Design the grip of a hand-held pipette, 20,000 a year. Heights run from its lower face along the bore axis. The head screws in there on a 19.4 x 1 mm thread, 7 mm long. A 17.6 mm ejector ring moves between 8 and 21 mm. Counter rings of 16 mm lie from 35.6 to 54.5 mm, read at 41.5 mm; their retainer sits below, pinned by an M4 ball plunger at 28.8 mm. A 15.6 mm nut with two 2.56 mm grooves slides without turning from 58.5 mm up to its stop at 83.5 mm. A 16.4 mm sleeve lands from above at 85.5 mm with up to 40 N, and a 19 x 1 mm nut enters above 107 mm. Carry pinions on a 1.5 x 16 mm axle, 10.4 mm off the axis at 45 mm, and an ejector slide need a flat side face with a snap-on cover. The grip hangs on an 18 mm finger and is wiped with ethanol.

The head's thread, counter, nut and sleeve share one bore, so the body is a single PC-ABS moulding. A long core from below and a threaded core from above meet at a 2 mm shoulder, which stops the nut on one side and the sleeve on the other. At 40 N its root shears at 40 / (π × 16.5 × 2) = 0.4 MPa.

The lower bore has 0.5° of draft, so the long core draws out once a threaded sleeve round its foot has unscrewed. Two keys, 2.5 mm wide at the shoulder, fit the nut's grooves and stop it turning. A third key locates the counter retainer.

The side face lies 10.6 mm from the axis. It carries three pairs of lugs for the cover, a post for the slide's spring and two forks for the axle, which a hot tip closes. A slot through it lets the ejector slide reach the ring.

The hook leaves 20.8 mm for the finger. It is cored from above, which leaves 1.8 mm of wall round the finger. The sides stay about 3 mm thick and the tip is solid, 3 to 4.4 mm thick, so both may show sink marks. The opening has a ledge for a snap-in lid.

The part in CadQuery (millimetres):

```python
"""Handle body. As moulded, the axle's two forks are open and taller; a hot tip closes them over it.

x runs up the bore axis, with the lower face at x = 106.5; the flat side face looks to -y.
"""

import math
import cadquery as cq

DRAFT = 0.6
EJECT = 9
WALL = 1.8
COUPLING_D, COUPLING_PITCH, COUPLING_L, ADAPTER_TOP_X = 19.4, 1, 7, 114  # the thread's crests clear the handle's bore
COLLAR_X, COLLAR_T = ADAPTER_TOP_X + EJECT + 0.5, 2
FOOT_X, FOOT_T, FOOT_W = COLLAR_X + 2 * COLLAR_T, 3, 5
SLIDE_Z = 5.2
POST_X = 170
HANDLE_X = 106.5
HANDLE_TOP_X = 225
HALF, BACK = (11.1, 12.2), (11.4, 12.6)  # half thickness and depth behind the axis, at foot and top
FACE_Y, CREASE_Y, ROUND_Y, FACET = -10.6, -4.8, 2.5, 1.4
COVER_WALL = 1.4
LUG_X, LUG_L = (124, 152, 197), 6  # away from the cover's closed end, where its lips can spread
HOOK_AT, HOOK_R, TOP_TILT = (209, 21.5), 14.5, 5
FINGER_AT, FINGER_R, FINGER_ARC = (208, 22.8), 10.4, 165
HOOK_PLAN = [(4, 11.7), (37, 3.9)]
POCKET_PLAN, CATCH_X, CATCH_Y = [(11.5, 6.5), (27.5, 3.4)], 219.4, 24
WINDOW_X, WINDOW_L, WINDOW_W, LENS_Z = 148, 22, 6.2, 9.9
INDEX_X, INDEX_L, INDEX_H = 151.4, 4, 0.7
BORE_R, STOP_X, STOP_T, KEY_R, KEY_W = 9.2, 190, 2, 6.7, 2.6
CAL_X = 214.5
CAL_D = 19
CAL_PITCH = 1
DRUM_R = 8
DIGIT_PITCH = 6
UNITS_TOP_X = 161
MODULE = 0.75
RING_TEETH = 20
PINION_TEETH = 8
PINION_R = 3.7
AXLE_Y = 0.1 - MODULE * (RING_TEETH + PINION_TEETH) / 2  # closer by the play that the click takes up
AXLE_D = 1.5
AXLE_L = 16
PINION_X = 151.5
RETAINER_KEY_X = 141.2
CLICK_X = 135.3
CLICK_D = 4


def mirrored(points):
    """A half outline and its mirror image across the first axis."""
    return [*((u, -v) for u, v in points), *reversed(points)]


def bored(points):
    """Revolves (x, radius) about x."""
    profile = [(points[0][0], 0), *points, (points[-1][0], 0)]
    return cq.Workplane("XY").polyline(profile).close().revolve(360, (0, 0), (1, 0))


def drafted(plane, points, deep, taper=DRAFT):
    """Extrudes an outline from a plane, with draft."""
    return cq.Workplane(plane).polyline(points).close().extrude(deep, taper=taper)


def block(plane, u0, u1, high, deep, v=0, **words):
    """A rectangular pad or pocket from u0 to u1."""
    corners = [(u0, v - high / 2), (u1, v - high / 2), (u1, v + high / 2), (u0, v + high / 2)]
    return drafted(plane, corners, deep, **words)


def pad(plane, u, v, wide, high, deep, **words):
    """The same, about its middle."""
    return block(plane, u - wide / 2, u + wide / 2, high, deep, v, **words)


def down(z):
    return cq.Plane(origin=(0, 0, z), xDir=(1, 0, 0), normal=(0, 0, -1))


def endwise(x):
    return cq.Plane(origin=(x, 0, 0), xDir=(0, 1, 0), normal=(-1, 0, 0))


def outward(y):
    return cq.Plane(origin=(0, y, 0), xDir=(1, 0, 0), normal=(0, -1, 0))


def inward(y):
    return cq.Plane(origin=(0, y, 0), xDir=(1, 0, 0), normal=(0, 1, 0))


def tapered(sizes, x):
    return sizes[0] + (sizes[1] - sizes[0]) * (x - HANDLE_X) / (HANDLE_TOP_X - HANDLE_X)


def seam_z(x):
    return tapered(HALF, x) - FACET


def bore_r(x):
    return BORE_R - (x - HANDLE_X) * math.tan(math.radians(0.5))


def handle_section(x, inset=0):
    half, back = tapered(HALF, x) - inset, tapered(BACK, x) - inset
    return (
        cq.Workplane("YZ", origin=(x, 0, 0))
        .moveTo(ROUND_Y, half)
        .lineTo(CREASE_Y, half)
        .lineTo(FACE_Y, half - FACET)
        .lineTo(FACE_Y, FACET - half)
        .lineTo(CREASE_Y, -half)
        .lineTo(ROUND_Y, -half)
        .ellipseArc(back - ROUND_Y, half, -90, 90)
        .close()
        .val()
    )


def under_top():
    """All that lies under the handle's top, which slopes and then curls over into the hook."""

    def curl(angle):
        a = math.radians(angle)
        return HOOK_AT[0] + HOOK_R * math.cos(a), HOOK_AT[1] + HOOK_R * math.sin(a)

    start, end = curl(-TOP_TILT), curl(90)
    tilt = math.radians(TOP_TILT)
    slope = (start[0] - 55 * math.sin(tilt), start[1] - 55 * math.cos(tilt))
    return (
        cq.Workplane("XY")
        .moveTo(*start)
        .threePointArc(curl(45 - TOP_TILT / 2), end)
        .lineTo(0, end[1])
        .lineTo(0, slope[1])
        .lineTo(*slope)
        .close()
        .extrude(30, both=True)
    )


def hook_sweep(inset=0):
    """The handle's round back, swept about the finger."""
    x, y = FINGER_AT
    half, deep, centre = tapered(HALF, x), tapered(BACK, x) - ROUND_Y, y - FINGER_R - inset
    return (
        cq.Workplane("YZ", origin=(x, 0, 0))
        .moveTo(centre - deep, half)
        .lineTo(-8, half)
        .lineTo(-8, -half)
        .lineTo(centre - deep, -half)
        .ellipseArc(deep, half, -90, 90)
        .close()
        .revolve(FINGER_ARC, (y, 0), (y, 1))
    )


def hook_pocket():  # cores the hook under its insert
    return hook_sweep(WALL).intersect(drafted(endwise(HANDLE_TOP_X), mirrored(POCKET_PLAN), 11))


def window_outline(inset=0):
    """The window about its middle, with the index on its near edge."""
    x, y, index = WINDOW_L / 2 - inset, WINDOW_W / 2 - inset, INDEX_X - WINDOW_X
    return [(x, -y), (x, y), (-x, y), (-x, -y), (index - INDEX_L / 2, -y), (index, INDEX_H - y), (index + INDEX_L / 2, -y)]


face, top, socket = outward(FACE_Y + 0.5), endwise(HANDLE_TOP_X), HANDLE_X + COUPLING_L + COUPLING_PITCH

hook = (
    hook_sweep()
    .intersect(under_top())
    .intersect(drafted(top, mirrored(HOOK_PLAN), 20, taper=0))
    .edges(cq.selectors.BoxSelector((210, 34, -6), (212.5, 35.4, 6)))  # the short edges of the tip
    .fillet(2.5)
)

# guides of the volume nut, and the counter retainer's key and stop
keys = pad(endwise(UNITS_TOP_X + 1), DRUM_R + 1.25, 0, 2, 1.8, UNITS_TOP_X + 1 - RETAINER_KEY_X)
for side in (1, -1):
    keys = keys.union(pad(endwise(STOP_X), side * (KEY_R + 1.5), 0, 3, KEY_W - 0.1, STOP_X - UNITS_TOP_X - 0.1))

sections = [handle_section(HANDLE_X, 0.4), handle_section(HANDLE_X + 0.8), handle_section(HANDLE_TOP_X)]
body = (
    cq.Workplane(obj=cq.Solid.makeLoft(sections, True))
    .intersect(under_top())
    .union(hook)
    .cut(hook_pocket())
    .cut(pad(top, CATCH_Y - 0.9, 0, 1.9, 3.5, 8))
    .cut(pad(endwise(CATCH_X), CATCH_Y - 0.5, 0, 2.6, 3.4, 3, taper=0))
    .cut(bored([
        (HANDLE_X, COUPLING_D / 2), (socket, COUPLING_D / 2), (socket + 0.6, bore_r(socket + 0.6)),
        (STOP_X, bore_r(STOP_X)), (STOP_X, 5.8), (STOP_X + 0.7, 5.32), (STOP_X + STOP_T, 5.3), (STOP_X + STOP_T, 8.25),
        (CAL_X - 1.7, 8.45), (CAL_X - CAL_PITCH, 8.8), (CAL_X - CAL_PITCH, CAL_D / 2), (HANDLE_TOP_X, CAL_D / 2),
    ]))
    .union(keys)
    .cut(cq.Workplane("XY", origin=(WINDOW_X, 0, LENS_Z)).polyline(window_outline(-0.02)).close().extrude(HALF[1] - LENS_Z))
    .cut(pad(down(LENS_Z), WINDOW_X, 0, WINDOW_L, WINDOW_W - 1.4, 3, taper=0))
)

# Under the cover: lugs, cored pockets, spring post, axle forks and the openings
for side in (1, -1):
    for x in LUG_X:
        s = seam_z(x)
        lug = [(0.5, SLIDE_Z + 0.2), (-2.1, SLIDE_Z + 0.25), (-2.1, s - 3.5), (-1.3, s - 2.75), (-0.95, s - 2.75), (-0.95, s - 3.3), (0.5, s - 3.3)]
        body = body.union(
            cq.Workplane("YZ", origin=(x, 0, 0)).polyline([(FACE_Y + y, side * z) for y, z in lug]).close().extrude(LUG_L)
        )
    for x, end in zip((socket + 1, *(x + LUG_L for x in LUG_X)), LUG_X):
        body = body.cut(block(inward(FACE_Y), x + 0.5, end - 1.5, 2.6, 2.4, v=side * (seam_z(x) - 2.65), taper=2))
body = body.union(block(face, HANDLE_X + COVER_WALL + 0.4, socket + 1, 7, 1.3))
body = body.union(block(face, POST_X - 2.5, POST_X + 0.02, 3.2, 4.1))
for x in (PINION_X - AXLE_L / 2, PINION_X + DIGIT_PITCH):
    body = body.union(block(face, x, x + AXLE_L / 2 - DIGIT_PITCH, 3.4, 1.9))
body = (
    body
    .cut(pad(inward(FACE_Y), PINION_X, 0, 2 * DIGIT_PITCH, 2 * PINION_R + 0.7, 4, taper=0))
    .cut(cq.Workplane("YZ", origin=(PINION_X, AXLE_Y, 0)).circle(AXLE_D / 2 + 0.02).extrude((AXLE_L + 0.1) / 2, both=True))
    .cut(block(inward(FACE_Y), FOOT_X - EJECT, FOOT_X + FOOT_T, FOOT_W + 0.4, 3, taper=0))
    .cut(cq.Workplane(face).center(CLICK_X, 0).circle(CLICK_D / 2 + 0.05).extrude(2, both=True))
)

result = body
```
